One upright in the ball-lifting tower of a competition robot stands on a 25 mm wide rail, held by an M6 screw from below. With heights from its foot, three cross members meet one face at 470, 730 and 930 mm, and two meet an adjacent face at 285 and 865 mm; all are 25 mm square with an M6 thread in the end. Above it, the underside of a roller's support lies at 984 mm. An M6 x 35 screw with a 4 mm head, standing in the post, pushes that support up to tension a belt, with up to 300 N on this post. Thin panels and the roller's plates also fix along its sides, at heights that are set during the build. It works indoors, and one is needed a year.

Fixings at heights not yet known call for a slot along every side, so I saw the post from 25 mm T-slot bar in 6063-T6. About 190 mm² of section is left at a cross member's screw hole, so 300 N gives only 1.6 MPa.

The length is 959.5 mm. That leaves 24.5 mm under the roller's support for the tensioning screw's head, a lock nut and some travel. Both ends are tapped M6, 18 mm deep, in the bar's own 5 mm core hole. The foot takes the frame screw and the top takes the tensioning screw, which starts 14.5 mm deep and can go either way.

Each cross member is drawn up by a screw through the post from the opposite face. An 11 mm counterbore goes 8.1 mm down to the slot's floor, where the bar is solid, and a 6.6 mm hole runs on through. The head then bears on full metal and lies below the surface.

The model, in build123d:

```python
"""Far rear post."""

from build123d import *

BAR = 25
HALF = BAR / 2
SLOT_W, SLOT_LIP, SLOT_ROOM, SLOT_DEEP, SLOT_FLOOR = 6.5, 1.8, 16.4, 8.1, 6.4
BAR_CORE, BAR_THREAD = 5, 18
CLEAR = {3: 3.4, 4: 4.5, 5: 5.5, 6: 6.6}  # clearance holes, by thread
HEAD_HOLE = 11  # sinks a frame screw's head to the slot's floor, where the bar is solid
BASE_X, BASE_Y = 345, 470  # half sizes
LOW_Z, TOP_Z = 82.5, 302.5  # middles of the lower and upper rails
END_X = BASE_X - HALF
BASE_TOP = TOP_Z + HALF
INNER_Y = 315
CROSS_X = 62.5
FRONT_X, REAR_X = 112.5, 319  # posts
NEAR_Y, FAR_Y = -INNER_Y, 245
FRONT_TOP, REAR_TOP = 1385, 1274.5
FRONT_RUNGS, REAR_RUNGS, SIDE_RUNGS = (418, 685, 1065, 1273), (600, 1180), (785, 1045, 1245)
CHUTE_X = -222
ARCH_POST_Y = 0
ARCH_POST_TOP = 452
LAUNCH_X = 2 * CHUTE_X + END_X  # the inner post; the outer one stands on the rear rail
LAUNCH_Y, LAUNCH_TOP = 190, 686
X, Y, Z = Vector(1, 0, 0), Vector(0, 1, 0), Vector(0, 0, 1)
DOWN = (Align.CENTER, Align.CENTER, Align.MAX)


def bar_outline():
    side = [(SLOT_W / 2, HALF), (SLOT_W / 2, HALF - SLOT_LIP), (SLOT_ROOM / 2, HALF - SLOT_LIP),
        (SLOT_ROOM / 2, HALF - SLOT_DEEP + (SLOT_ROOM - SLOT_FLOOR) / 2), (SLOT_FLOOR / 2, HALF - SLOT_DEEP)]
    side = [(HALF - 1, HALF)] + side + [(-u, v) for u, v in reversed(side)] + [(1 - HALF, HALF)]
    return [p for c, s in ((1, 0), (0, 1), (-1, 0), (0, -1)) for p in [(u * c - v * s, u * s + v * c) for u, v in side]]


def bar(start, end, tapped, *rows):
    """Where a bar begins and ends along its axis, and which ends are tapped M6. rows: a face, by the bar's own x and y, and where frame screws enter it."""
    return {"start": start, "length": end - start, "tapped": tapped, "screws": [(face, at - start) for face, *places in rows for at in places]}


INSIDE_X, INSIDE_Y, INSIDE_RAILS = BASE_X - BAR, BASE_Y - BAR, INNER_Y - HALF
STUB_RAIL_L = INSIDE_Y - INNER_Y - HALF
BARS = {
    "Side rail": bar(-INSIDE_X, INSIDE_X, (0, 1)),
    "Rear rail": bar(-INSIDE_Y, INSIDE_Y, (0, 1), (X, -INNER_Y, ARCH_POST_Y, INNER_Y), (-Y, LAUNCH_Y)),
    "Corner post": bar(LOW_Z + HALF, TOP_Z - HALF, (0, 1)),
    "Stub rail": bar(-INSIDE_Y, -INSIDE_Y + STUB_RAIL_L, (0, 1)),
    "Front rail": bar(FAR_Y + HALF, INSIDE_Y, (0, 1), (-X, INNER_Y)),
    "Near inner rail": bar(-INSIDE_X, BASE_X, (0,), (-X, LAUNCH_X, CROSS_X), (X, END_X), (-Y, FRONT_X, REAR_X)),
    "Far inner rail": bar(-INSIDE_X, INSIDE_X, (0, 1), (X, LAUNCH_X, CROSS_X)),
    "Tower sill": bar(CROSS_X + HALF, BASE_X, (0,), (-X, END_X), (-Y, FRONT_X, REAR_X)),
    "Cross rail": bar(-INSIDE_RAILS, INSIDE_RAILS, (0, 1), (-X, ARCH_POST_Y), (X, FAR_Y), (-Y, LAUNCH_Y)),
    "Floor rail": bar(-INSIDE_X, CROSS_X - HALF, (0, 1)),
    "Chute rail": bar(-INSIDE_X, LAUNCH_X - HALF, (0, 1), (-Y, CHUTE_X)),
    "Arch post": bar(BASE_TOP, ARCH_POST_TOP, (0,)),
    "Launcher post": bar(BASE_TOP, LAUNCH_TOP, (0,), (-Y, LAUNCH_TOP - HALF)),
    "Near front post": bar(BASE_TOP, FRONT_TOP, (0,), (-X, *SIDE_RUNGS), (-Y, *FRONT_RUNGS)),
    "Far front post": bar(BASE_TOP, FRONT_TOP, (0,), (-X, *SIDE_RUNGS), (Y, *FRONT_RUNGS)),
    "Near rear post": bar(BASE_TOP, REAR_TOP, (0, 1), (X, *SIDE_RUNGS), (-Y, *REAR_RUNGS)),
    "Far rear post": bar(BASE_TOP, REAR_TOP, (0, 1), (X, *SIDE_RUNGS), (Y, *REAR_RUNGS)),
    "Tower rung": bar(NEAR_Y + HALF, FAR_Y - HALF, (0, 1)),
    "Side rung": bar(FRONT_X + HALF, REAR_X - HALF, (0, 1)),
}
name = "Far rear post"

size = BARS[name]
with BuildPart() as piece:
    with BuildSketch():
        Polygon(*bar_outline(), align=None)
        Circle(BAR_CORE / 2, mode=Mode.SUBTRACT)
    extrude(amount=size["length"])
    for end in size["tapped"]:
        with Locations((0, 0, end * size["length"])):
            Cylinder(3, 2 * BAR_THREAD, mode=Mode.SUBTRACT)
    for face, z in size["screws"]:
        with Locations(Plane(face * HALF + Z * z, z_dir=face).location):
            Cylinder(HEAD_HOLE / 2, SLOT_DEEP, align=DOWN, mode=Mode.SUBTRACT)
            Cylinder(CLEAR[6] / 2, BAR, align=DOWN, mode=Mode.SUBTRACT)

result = piece.part
```
